Inside a small drone, the deck separates the sliding battery pack from the flight board above it. Datum: x right, y to the nose, z up from the ground.

- Pack: 28.4 mm wide, top at z = 26.7. It slides in from the tail, at y = -56, to y = 20 and needs guiding at its upper edges.
- Flight board: underside z = 30.6, 0.8 mm thick, 28 mm wide, with holes for 1.4 x 4 mm screws at (±10.5, -39). A thumb presses it with 3 N at (0, 8.3).
- Lower shell: top of the floor at z = 8.7; ribs to z = 24.9 from x = ±14.9 outward at y = -13, 2 and 16.5; tabs beyond x = ±15.8; 3.2 mm board posts at (±10.5, 23.2).
- Upper shell's ribs come down to z = 27.9 at x = ±10.5 to 14, y = -49.5, and x = ±14.5 to 17.4, y = -24.
- Motor leads climb at x = ±16.4, y = -20, from z = 13, and must never touch the pack.
- Keep it light.

I use a 0.9 mm ABS plate with its underside at z = 26.9, 0.2 mm over the pack. Three large windows take out most of its area, since only the edges and two cross bars do any work.

Lips 2 mm deep run along both sides and stand on the lower shell's ribs. They clear the pack by 0.25 mm a side and flare at the rear, and a ramp at the tail edge leads the pack's top under the plate. Lower down, a skirt on each side reaches to z = 8.8 and walls the motor leads off from the pack. Its draft thickens it toward the plate, so the pack's tightest gap is there, 0.16 mm a side.

Two bosses on the rear bar take the board's screws. Each pilot is 3.7 mm long and the screw enters 3.2 mm, so its point can't reach the pack. Six small pads carry the board's sides, two of them nearly level with the thumb's push. Ears at the front fit round the shell's posts. Everything draws up or down, so the mould needs no slide.

The model, in FreeCAD:

```python
"""Deck. The roof of the battery bay. Its ramp and lips guide the pack, its skirts wall off the rear motor leads, and it carries the flight board."""

import FreeCAD as App
import Part
from FreeCAD import Vector
from math import atan2, cos, degrees, radians, sin, tan

WALL = 0.9
FINE_DRAFT = 0.6  # degrees, on lips, skirts, posts and pilots
PLAY = 0.1  # between mouldings that only lie together
RUN = 0.2  # between mouldings that move
FAR = 160  # reach of a cut that passes right through
TAIL_Z = 26.7
TAIL_FLOOR = 7.8
SMALL_SCREW = 1.4
SMALL_BOSS_D = 3.2
PILOT = 0.8
PACK_HALF = 14.2
DECK_HALF, DECK_LIP, DECK_LIP_Y, DECK_SKIRT_Y, DECK_RAMP = 15.7, 2, (-41, 19), (-26, -14.4), (2, 0.45)
DECK_TAIL, DECK_EAR = (11.5, -54.4), (7.4, 13.5, 20.4, 26.2)  # the ears round the board's posts: x from and to, y from and to
DECK_WINDOWS = ((9, -52, -40.8), (12.3, -37.2, -9), (12.3, -7, 18.2))  # half width, y from and to
DECK_PAD_X = 13.2
DECK_PAD_YS = (-8, 5, 18)
FLIGHT_Z = 30.6
FLIGHT_POST = (10.5, 23.2)
FLIGHT_BOSS = (10.5, -39)
DECK_Z = TAIL_Z + RUN


def lean(height, draft=FINE_DRAFT):
    return height * tan(radians(draft))


def polar(centre, radius, angle):
    return centre[0] + radius * cos(radians(angle)), centre[1] + radius * sin(radians(angle))


def bearing(start, end):
    return degrees(atan2(end[1] - start[1], end[0] - start[0]))


def both_sides(half):
    """The whole outline of a right half, anticlockwise."""
    return [*half, *((-x, y) for x, y in reversed(half))]


def left_and_right(*points):
    return [(side * x, y) for x, y in points for side in (1, -1)]


def with_mirror(*solids):
    return [*solids, *(solid.mirror(Vector(0, 0, 0), Vector(1, 0, 0)) for solid in solids)]


def inward(outline, by):
    """An anticlockwise outline with its sides moved in."""
    normals = [polar((0, 0), 1, bearing(a, b) + 90) for a, b in zip(outline, [*outline[1:], outline[0]])]
    corners = []
    for k, (x, y) in enumerate(outline):
        (ax, ay), (bx, by_) = normals[k - 1], normals[k]
        cross = ax * by_ - ay * bx
        corners.append((x + by * (by_ - ay) / cross, y + by * (ax - bx) / cross))
    return corners


def wire(outline, z):
    points = [Vector(x, y, z) for x, y in outline]
    return Part.makePolygon([*points, points[0]])


def drafted(outline, z0, z1, true_at, draft=FINE_DRAFT):
    """A prism that has its outline at one height and narrows upward (downward with a negative draft)."""
    return Part.makeLoft([wire(inward(outline, lean(z - true_at, draft)), z) for z in (z0, z1)], True, True)


def rectangle(x0, x1, y0, y1):
    return [(x0, y0), (x1, y0), (x1, y1), (x0, y1)]


def rib(x0, x1, y0, y1, root, tip):
    """A hanging rib with these sizes at its tip, thicker toward its root."""
    return drafted(rectangle(x0, x1, y0, y1), tip, root, tip, -FINE_DRAFT)


def post(at, root, tip, diameter):
    """A round post, or the core pin of a hole, with this diameter at its tip."""
    radii = diameter / 2 + lean(abs(tip - root)), diameter / 2
    return Part.makeCone(*radii, abs(tip - root), Vector(*at, root), Vector(0, 0, tip - root))


def across(profile, half=FAR):
    """A side view drawn out to both sides."""
    points = [Vector(-half, y, z) for y, z in profile]
    return Part.Face(Part.makePolygon([*points, points[0]])).extrude(Vector(2 * half, 0, 0))


def pilot(at, mouth, depth, screw):
    return post(at, mouth, mouth + depth, PILOT * screw - lean(abs(depth)))


def window(half, y0, y1):
    box = Part.makeBox(2 * half, y1 - y0, WALL, Vector(-half, y0, DECK_Z))
    return box.makeFillet(1.5, [e for e in box.Edges if e.BoundBox.ZLength > WALL / 2])


(ear_in, ear_out, ear_root, ear_tip), (rear, fore), (run, rise) = DECK_EAR, DECK_LIP_Y, DECK_RAMP
side, tail_y = PACK_HALF + RUN + PLAY / 2, DECK_TAIL[1]
plan = [DECK_TAIL, (DECK_HALF, rear), (DECK_HALF, fore), (ear_out, ear_root), (ear_out, ear_tip), (ear_in, ear_tip), (ear_in, ear_root)]
lip = [(side, rear + 3), (side + 0.4, rear + 0.1), (DECK_HALF - 0.3, rear + 0.1), (DECK_HALF - 0.3, fore), (side, fore)]

deck = Part.Face(wire(both_sides(plan), DECK_Z)).extrude(Vector(0, 0, WALL))
cuts = [window(*sizes) for sizes in DECK_WINDOWS]
cuts += [Part.makeCylinder(SMALL_BOSS_D / 2 + PLAY, WALL, Vector(x, y, DECK_Z)) for x, y in left_and_right(FLIGHT_POST)]
cuts.append(across([(tail_y, DECK_Z), (tail_y + run, DECK_Z), (tail_y, DECK_Z + rise)]))
deck = deck.cut(cuts)

deck = deck.fuse(with_mirror(drafted(lip, DECK_Z - DECK_LIP, DECK_Z, DECK_Z - DECK_LIP, -FINE_DRAFT))).removeSplitter()
deck = deck.fuse(with_mirror(rib(side + PLAY, side + PLAY + WALL, *DECK_SKIRT_Y, DECK_Z, TAIL_FLOOR + WALL + PLAY))).removeSplitter()
posts = [post(at, DECK_Z + WALL, FLIGHT_Z, SMALL_BOSS_D) for at in left_and_right(FLIGHT_BOSS)]
posts += [post(at, DECK_Z + WALL, FLIGHT_Z, 1.6) for at in left_and_right(*((DECK_PAD_X, y) for y in DECK_PAD_YS))]
deck = deck.fuse(posts).removeSplitter()
deck = deck.cut([pilot(at, FLIGHT_Z, DECK_Z - FLIGHT_Z, SMALL_SCREW) for at in left_and_right(FLIGHT_BOSS)])

result = deck.removeSplitter()
Part.show(result)
```
